Design the side walls of a flameproof battery case, other than the flat one that closes its back. 40 cases a year.

Datum: middle of the case's floor; y points to the back.
- Inside, the case is 609 mm long (x) and 272 mm wide (y). The walls stand between a base plate at z = 0 and a lid flange at z = 220.5.
- The back wall's inner face is at y = 136.
- Sockets screw into the front at z = 180: M32 × 1.5 at x = -227, 32 and 250; M25 × 1.5 at x = -160 and -85.
- Sockets stand 22 mm out from the wall and must stay within 34 mm of the case's inner face.
- Test pressure is 10 bar inside. Flameproof threads need at least five full turns and 8 mm of depth.
- All seams must be gas-tight.

The long front panel decides the thickness. Held at its edges, it sees about 0.5 × 1.0 × 220.5² / 10² = 243 MPa at 10 bar. In S355 that leaves a margin for the socket holes, to be proved in the pressure test. An 8 mm wall would reach 380 MPa and yield.

Ten millimetres also gives the M32 and M25 threads six full turns, so the sockets need no welded bosses. With 10 mm of wall they end 32 mm out, inside the limit.

I make the front and both ends as one U, laser-cut and folded twice. This saves two corner welds in the pressure wall. The inside radius is 20 mm, twice the thickness, which suits S355 plate. The ends stop at y = 136, where the back wall closes them.

The five holes share one height and stay clear of the bends; the nearest edge is 18 mm away. They are drilled and tapped after folding.

The part in OpenSCAD (millimetres):

```openscad
// Battery socket wall.

$fn = 96;

// inside
CASE_LENGTH = 609;
CASE_WIDTH = 272;
CASE_HEIGHT = 235;
SOCKET_Z = 180;
CASE_WALL = 10;
CASE_BEND = 20;
CASE_FLANGE_T = 14.5;

// thread
SIGNAL_SOCKET = 25;
POWER_SOCKET = 32;
RELIEF_VALVE = 32;

CONTACTOR_X = 50;
BMS_X = -182;
CONTACTOR_POST = 18;
BMS_MINUS_X = -45;

// thread, x
BATTERY_PLUGS = [
    [POWER_SOCKET, BMS_X + BMS_MINUS_X],          // minus
    [SIGNAL_SOCKET, -160],                        // signal
    [SIGNAL_SOCKET, -85],                         // charge
    [POWER_SOCKET, CONTACTOR_X - CONTACTOR_POST], // plus
    [RELIEF_VALVE, 250]                           // vent
];

x = CASE_LENGTH / 2 + CASE_WALL;
y = -(CASE_WIDTH / 2 + CASE_WALL);
end = -CASE_WALL - y;
eps = 0.1;

// A rectangle from front to back, with its two front corners rounded.
module outline(half_length, front, back, radius) {
    hull() {
        for (side = [-1, 1])
            translate([side * (half_length - radius), front + radius])
                circle(radius);
        translate([-half_length, back - 1])
            square([2 * half_length, 1]);
    }
}

// The section of the bent sheet.
module strip() {
    difference() {
        outline(x, y, end, CASE_BEND + CASE_WALL);
        outline(x - CASE_WALL, y + CASE_WALL, end + eps, CASE_BEND);
    }
}

difference() {
    linear_extrude(CASE_HEIGHT - CASE_FLANGE_T)
        strip();
    for (plug = BATTERY_PLUGS)
        translate([plug[1], y - eps, SOCKET_Z])
            rotate([-90, 0, 0])
                cylinder(d = plug[0], h = CASE_WALL + 2 * eps);
}
```
